On a mandolin's bridge, one bar carries all eight strings and is raised or lowered by two thumbwheels. Design the bar.

Datum: midway between the wheels, on their top faces. The wheels are 15 mm across and run on upright M3 studs, 58 mm apart, which also guide the bar. The studs end 4.5 mm above the wheels in the playing position and 2.5 mm at the highest. The wheels travel 3.5 mm, and a player may turn one fully before the other.

The strings cross at 4.6, 7.6, 16.8 and 19.8 mm either side, with their undersides about 7.4 mm up. To play in tune, the pairs must end at different places, measured toward the nut from the line through the studs: G 0, D 1.3, A 0.6, E 1.9 mm.

They press down with 250 N in all, evenly shared. The bar should be light, since it passes on the vibration. We need 1,000 a year.

The bar is a short beam that must be stiff, light and hard under the strings. Rosewood does that, sawn and routed with the grain along its length, then oiled.

It is 70 × 7 mm and 8 mm high, chamfered to a 3 mm ridge. Taken as held at the studs, the middle sees 125 × 29 − 31 × 48.8 ≈ 2,100 N mm. On the 7 × 6 mm left under the cut-outs that is 50 MPa, about half of what rosewood bears.

A 6.35 mm cutter takes a scallop 1.5 mm deep out of the front for each pair, so each pair ends at its own place. The scallops are 11 mm long, which keeps their straight edge under both strings. Vees 0.7 mm deep hold the spacing.

The ends are lowered to ears 4.5 mm high, level with the studs in the playing position. Their 3.5 mm holes leave 0.5 of play, enough to tilt about 6°. One wheel turned fully needs only atan(3.5 / 58) = 3.5°, so the bar does not jam.

The model, in FreeCAD:

```python
"""Saddle."""

import FreeCAD as App
import Part
from FreeCAD import Vector

NOTCH = 0.7
SADDLE_X = [12.2 * (k // 2 - 1.5) + 3 * (k % 2 - 0.5) for k in range(8)]
SADDLE_BACK = 3.5  # the saddle's middle behind the end of the scale
COMPENSATION = [3.5, 2.2, 2.9, 1.6]  # length added to the G, D, A and E strings, so that fretted notes are in tune
STUD_X = 29
STUD_D = 3
STUD_PLAY = 0.5
SADDLE_L, SADDLE_W, SADDLE_RIDGE, SADDLE_EAR = 70, 7, 3, (24, 4.5)
SCALLOP_L, SCALLOP_W, SCALLOP_H = 11, 6.35, 1.5
SADDLE_H = 8


def notches(places, depth):
    """A right-angled vee for each string, along Y, under the plane Z = 0."""
    vees = []
    for x in places:
        points = [Vector(x, -10, -depth), Vector(x + depth, -10, 0), Vector(x - depth, -10, 0)]
        vees.append(Part.Face(Part.makePolygon(points + points[:1])).extrude(Vector(0, 20, 0)))
    return Part.makeCompound(vees)


def scallops():
    """For each pair of strings, where the saddle's ridge is cut back to: the end of their sounding length."""
    return [((SADDLE_X[2 * k] + SADDLE_X[2 * k + 1]) / 2, SADDLE_BACK - more) for k, more in enumerate(COMPENSATION)]


def slot(x, y, z, length, width):
    """A round-ended slot along X, centred on (x, y, z)."""
    r = width / 2
    a = length / 2 - r
    edges = [
        Part.LineSegment(Vector(x - a, y - r, z), Vector(x + a, y - r, z)),
        Part.Arc(Vector(x + a, y - r, z), Vector(x + a + r, y, z), Vector(x + a, y + r, z)),
        Part.LineSegment(Vector(x + a, y + r, z), Vector(x - a, y + r, z)),
        Part.Arc(Vector(x - a, y + r, z), Vector(x - a - r, y, z), Vector(x - a, y - r, z)),
    ]
    return Part.Face(Part.Wire([edge.toShape() for edge in edges]))


ears = [
    Part.makeBox(20, 20, 20, Vector(x, -10, SADDLE_EAR[1]))
    for x in (SADDLE_EAR[0], -SADDLE_EAR[0] - 20)
]

scallop_cuts = [
    slot(x, y + SCALLOP_W / 2, SADDLE_H, SCALLOP_L, SCALLOP_W).extrude(Vector(0, 0, -SCALLOP_H))
    for x, y in scallops()
]

stud_holes = [
    Part.makeCylinder((STUD_D + STUD_PLAY) / 2, SADDLE_H, Vector(x, 0, 0))
    for x in (-STUD_X, STUD_X)
]

chamfer = (SADDLE_W - SADDLE_RIDGE) / 2
section = [
    Vector(-SADDLE_L / 2, y, z)
    for y, z in [
        (-SADDLE_W / 2, 0),
        (SADDLE_W / 2, 0),
        (SADDLE_W / 2, SADDLE_H - chamfer),
        (SADDLE_RIDGE / 2, SADDLE_H),
        (-SADDLE_RIDGE / 2, SADDLE_H),
        (-SADDLE_W / 2, SADDLE_H - chamfer),
    ]
]

result = Part.Face(Part.makePolygon(section + section[:1])).extrude(Vector(SADDLE_L, 0, 0))
for tool in ears + stud_holes + scallop_cuts:
    result = result.cut(tool)
result = result.cut(notches(SADDLE_X, NOTCH).translated(Vector(0, 0, SADDLE_H)))

Part.show(result)
```
